Middle section of a small servo's case, holding drive and gear axes; 500,000 a year. Datum: base, middle of the footprint. Covers of 23.1×11.9 mm meet it at z 7.6 and 15.2; upper opening 21.0×9.8. With faces at z 14.2 it holds a motor at x 5.7 (10 mm round, flats 8 apart in x, bush 3.6) and a potentiometer at x −5.6 (9 mm round, bush 3.4, peg 1.0 at x −8.9, screw 1.2 at (−0.5, 3.3)). A 1.0 mm pin at x 0.1 starts at z 13.4 and carries 10 N sideways. A 9.8 mm gear turns on it from z 15.65, another on the potentiometer's axis from 16.75. A 0.8 mm board lies at z 7.6. Screws and pegs pass at (±10.2, ±4.6). At the −x end three 1.1 mm cores leave over a lower-cover face rising 30° inward through x −10.6, z 2.6.

Three axes have to keep their distances, so one 1 mm deck carries all of them. It has pilots of 3.62 and 3.42 mm for the two bushes and a socket 2.18 mm deep for the pin. I mould the piece in ABS, which at this volume forms deck, seats and ribs in one shot.

Round crush ribs in the seats, each flattened by 0.1 mm, grip motor and potentiometer without close bores. Walls are 1 mm, eased to 0.85 beside the motor.

A boss at z 15.58 carries the first gear. The second rests on a 220° cradle at z 16.68; a full ring would run into the first gear. Low rims at the deck's ends centre the upper cover, with 0.06 mm of play.

Ribs stop 0.1 mm above the board. At the lead end a tongue, 5.2 mm wide at the seam, reaches down to z 3.1. Its end slopes at 30°, parallel to the cover's face and 0.9 mm from it, so it squeezes the cores by 18%.

The part in CadQuery (millimetres):

```python
"""Middle case."""

from math import cos, radians, sin, tan
import cadquery as cq

CASE_L, CASE_W, CASE_R = 23.1, 11.9, 0.25
LOWER_SEAM = 7.6
UPPER_SEAM = 15.2
EDGE = 0.12
DRAFT = 0.5
WALL = 1.0
TOP_WALL = 1.05
ROOM_L, ROOM_W = CASE_L - 2 * WALL, CASE_W - 2 * WALL
ROOM_CORNER = 2.55  # the filled corners carry the screws
SCALLOP_D = 10.2  # the walls are eased round the motor
RIB = 1.0
LEAD_IN, INSIDE_R = 0.3, 0.3
SLIP = 0.15
PILOT_PLAY, SPIGOT_PLAY = 0.02, 0.06  # where the deck centres motor and potentiometer, and the top cover
BACKING = 0.1  # between the ribs and the board under them
CRUSH_R, BITE = 0.4, 0.1  # round ribs in a seat, and how far the part flattens each
OUTPUT_X, PIN_X = -5.6, 0.1
MOTOR_X = 5.7
SPIGOT_H, SPIGOT_T, SPIGOT_GAP, DECK_T = 0.5, 0.9, 7.0, 1.0  # the first gear runs in the spigot's gap
DECK_TOP = UPPER_SEAM
DECK_UNDER = DECK_TOP - DECK_T
SEAT_DEPTH = 2.7
SEAT_MOUTH = DECK_UNDER - SEAT_DEPTH
CORING_D, CORING_AT = 2.2, (-0.3, -3.5)
THRUST_D = 2.8  # under the first gear
CRADLE_R, CRADLE_ARC = 2.65, 220  # under the second gear
TONGUE_W, TONGUE_END, TONGUE_LEAN = 5.2, 3.1, 3  # width at the seam, height of its end, and lean of its sides in degrees
JAW_ANGLE = 30
MOTOR_RIB_Y, POT_RIBS = 2.0, 4
RIB_X, RIB_Y = 0.9, 4.35  # ribs that hold the board's inner end
RIB_L = 1.5  # each runs on into its fence
FENCE_Y = 4.2
SCREW_INSET = 1.35
SCREW_X, SCREW_Y = CASE_L / 2 - SCREW_INSET, CASE_W / 2 - SCREW_INSET
SCREW_CORNERS, PEG_CORNERS = ((-1, 1), (1, -1)), ((-1, -1), (1, 1))
SCREW_HOLE_D = 1.3
PILOT_D = 0.95
FACES = [0.7, 0.9, 1.85, 4.05]  # of the wheels
END_PLAY = 0.07  # at each thrust face
WHEEL_GAPS = [0.4, 0.35, 0.25]  # wider than end play and tilt together
FIRST_Z = DECK_TOP + 0.45
SECOND_Z = FIRST_Z + FACES[0] + WHEEL_GAPS[0]
PIN_D, PIN_L, PIN_TOP = 1.0, 12, 25.4  # shut in between two blind sockets of its own size
MOTOR_D = 10.0
MOTOR_FLATS = 8.0
MOTOR_BUSH_D = 3.6
POT_D = 9.0
POT_BUSH_D = 3.4
POT_PEG_D, POT_PEG_X = 1.0, -3.3
POT_EAR = (5.1, 3.3)
BOARD_X1 = 1.3
BOARD_T = 0.8


def taper(height):
    """What the draft takes off one side over a height."""
    return height * tan(radians(DRAFT))


def polar(radius, angle):
    return radius * cos(angle), radius * sin(angle)


def level(z, x=0.0, y=0.0):
    """A workplane at a height."""
    return cq.Workplane("XY", origin=(x, y, z))


def corners(which):
    return [(sx * SCREW_X, sy * SCREW_Y) for sx, sy in which]


def room_outline(z, inset=0.0):
    """The inside of the case, with its four filled corners."""
    x, y = ROOM_L / 2 - inset, ROOM_W / 2 - inset
    c = ROOM_CORNER - inset * (2 - 2**0.5)
    return (
        level(z)
        .polyline([(x, c - y), (x, y - c), (x - c, y), (c - x, y), (-x, y - c), (-x, c - y), (c - x, -y), (x - c, -y)])
        .close()
    )


def sector(z, x, inner, outer, middle, arc):
    """Part of a ring about (x, 0)."""
    start, mid, end = [radians(middle + k * arc / 2) for k in (-1, 0, 1)]
    return (
        level(z, x)
        .moveTo(*polar(inner, start))
        .threePointArc(polar(inner, mid), polar(inner, end))
        .lineTo(*polar(outer, end))
        .threePointArc(polar(outer, mid), polar(outer, start))
        .close()
    )


def motor_outline(z, x=0.0, grow=0.0):
    r, flat = (MOTOR_D + grow) / 2, (MOTOR_FLATS + grow) / 2
    y = (r**2 - flat**2) ** 0.5
    return (
        level(z, x)
        .moveTo(flat, -y)
        .lineTo(flat, y)
        .threePointArc((0, r), (-flat, y))
        .lineTo(-flat, -y)
        .threePointArc((0, -r), (flat, -y))
        .close()
    )


def plug(x, y, z, radius, height, foot, lead):
    """A round body standing at a height, with a cone at its foot."""
    return (
        cq.Workplane("XZ", origin=(x, y, z))
        .polyline([(0, 0), (foot, 0), (radius, lead), (radius, height), (0, height)])
        .close()
        .revolve(360, (0, 0, 0), (0, 1, 0))
    )


def lead_jaw():
    """The plane of the tongue's end, which rises inward along its x."""
    a = radians(JAW_ANGLE)
    return cq.Plane(origin=(-CASE_L / 2, 0, TONGUE_END), xDir=(cos(a), 0, sin(a)), normal=(-sin(a), 0, cos(a)))


def tongue_outline():
    """The tongue, seen from the lead end; it narrows downward from the seam."""
    top = TONGUE_W / 2
    foot = top - LOWER_SEAM * tan(radians(TONGUE_LEAN))
    return (
        cq.Workplane("YZ", origin=(-CASE_L / 2, 0, 0))
        .polyline([(-foot, 0), (foot, 0), (top, LOWER_SEAM), (-top, LOWER_SEAM)])
        .close()
    )


def middle_skin():
    """The outside of the middle case, with the gear deck."""
    case = (
        level(LOWER_SEAM)
        .sketch()
        .rect(CASE_L, CASE_W)
        .vertices()
        .fillet(CASE_R)
        .finalize()
        .extrude(UPPER_SEAM - LOWER_SEAM, taper=DRAFT)
        .faces(">Z")
        .edges()
        .chamfer(EDGE / 2)
    )
    # A spigot round each end of the deck locates the top cover
    inset = TOP_WALL - WALL + SPIGOT_PLAY / 2
    spigot = (
        room_outline(DECK_TOP, inset)
        .extrude(SPIGOT_H)
        .faces(">Z")
        .edges()
        .chamfer(LEAD_IN / 2)
        .cut(room_outline(DECK_TOP, inset + SPIGOT_T).extrude(SPIGOT_H))
        .cut(level(DECK_TOP, PIN_X).box(SPIGOT_GAP, CASE_W, SPIGOT_H, centered=(True, True, False)))
    )
    # Thrust faces of the first and second gears, and the socket of the gear pin
    thrust = FIRST_Z - END_PLAY
    cradle = sector(DECK_TOP, OUTPUT_X, (POT_BUSH_D + PILOT_PLAY) / 2, CRADLE_R, 180, CRADLE_ARC)
    return (
        case.union(spigot)
        .union(level(DECK_TOP, PIN_X).circle(THRUST_D / 2).extrude(thrust - DECK_TOP))
        .union(cradle.extrude(SECOND_Z - END_PLAY - DECK_TOP))
        .copyWorkplane(level(thrust, PIN_X))
        .cskHole(PIN_D, PIN_D + 2 * EDGE, 60, depth=thrust - (PIN_TOP - PIN_L))
    )


case = middle_skin()

# Room under the deck, then the seats of motor and potentiometer
room = room_outline(LOWER_SEAM).extrude(SEAT_MOUTH - LOWER_SEAM, taper=DRAFT).edges("not <Z").fillet(INSIDE_R)
case = case.cut(room)
case = case.cut(motor_outline(LOWER_SEAM, MOTOR_X, SCALLOP_D - MOTOR_D).extrude(SEAT_MOUTH - LOWER_SEAM, taper=DRAFT))
mouth = SCALLOP_D - MOTOR_D - 2 * taper(SEAT_MOUTH - LOWER_SEAM)
case = case.cut(motor_outline(SEAT_MOUTH, MOTOR_X, mouth).extrude(SEAT_DEPTH))
case = case.cut(plug(OUTPUT_X, 0, SEAT_MOUTH, (POT_D + SLIP) / 2, SEAT_DEPTH, (POT_D + LEAD_IN) / 2, LEAD_IN))

# Crush ribs grip both
rib = plug(0, 0, 0, CRUSH_R, SEAT_DEPTH, CRUSH_R / 3, 2 * LEAD_IN).val()
stand_off = CRUSH_R - BITE
motor_seat, pot_seat = level(SEAT_MOUTH, MOTOR_X), level(SEAT_MOUTH, OUTPUT_X)
for places in (
    motor_seat.rarray(MOTOR_FLATS + 2 * stand_off, 2 * MOTOR_RIB_Y, 2, 2),
    motor_seat.polarArray(MOTOR_D / 2 + stand_off, 90, 360, 2),
    pot_seat.polarArray(POT_D / 2 + stand_off, 180 / POT_RIBS, 360, POT_RIBS),
):
    case = case.union(places.eachpoint(lambda loc: rib.moved(loc), True))
case = case.cut(level(SEAT_MOUTH, *CORING_AT).circle(CORING_D / 2).extrude(SEAT_DEPTH))

# Pilot for the potentiometer's screw, right through the deck
case = case.cut(
    plug(OUTPUT_X + POT_EAR[0], POT_EAR[1], SEAT_MOUTH, PILOT_D / 2, DECK_TOP - SEAT_MOUTH, SCREW_HOLE_D / 2, LEAD_IN)
)

# Holes through the deck: the pilots of the motor's and the potentiometer's bush, and the hole of its peg
for x, d in (
    (MOTOR_X, MOTOR_BUSH_D + PILOT_PLAY),
    (OUTPUT_X, POT_BUSH_D + PILOT_PLAY),
    (OUTPUT_X + POT_PEG_X, POT_PEG_D + SLIP),
):
    case = case.cut(plug(x, 0, DECK_UNDER, d / 2, DECK_T, d / 2 + EDGE, EDGE))

# Ribs and fences at the board's inner end
ribs = (
    level(SEAT_MOUTH)
    .pushPoints([(RIB_X - RIB / 2 + RIB_L / 2, side * (RIB_Y + RIB / 2)) for side in (-1, 1)])
    .rect(RIB_L, RIB)
    .extrude(-(SEAT_MOUTH - LOWER_SEAM - BOARD_T - BACKING), taper=DRAFT)
)
fences = (
    level(SEAT_MOUTH)
    .pushPoints([(BOARD_X1 + SLIP + RIB / 2, side * (FENCE_Y + ROOM_W / 2 + WALL / 2) / 2) for side in (-1, 1)])
    .rect(RIB, ROOM_W / 2 + WALL / 2 - FENCE_Y)
    .extrude(-(SEAT_MOUTH - LOWER_SEAM), taper=DRAFT)
)
case = case.union(ribs).union(fences)

# Tongue, whose end is the upper jaw of the lead's grip
tongue = (
    level(LOWER_SEAM, -(CASE_L - WALL) / 2)
    .rect(WALL, TONGUE_W)
    .extrude(-(LOWER_SEAM - TONGUE_END), taper=DRAFT)
    .intersect(tongue_outline().extrude(WALL, both=True))
    .cut(cq.Workplane(lead_jaw()).rect(4 * WALL, CASE_W).extrude(-2 * WALL))
    .faces("<Z")
    .edges()
    .chamfer(EDGE / 2)
)
case = case.union(tongue)

# Corner holes for screws and pegs
for x, y in corners(SCREW_CORNERS + PEG_CORNERS):
    hole = cq.Solid.makeCone(
        SCREW_HOLE_D / 2 + taper(UPPER_SEAM - LOWER_SEAM),
        SCREW_HOLE_D / 2,
        UPPER_SEAM - LOWER_SEAM,
        pnt=cq.Vector(x, y, LOWER_SEAM),
    )
    case = case.cut(cq.Workplane(obj=hole))

result = case
```
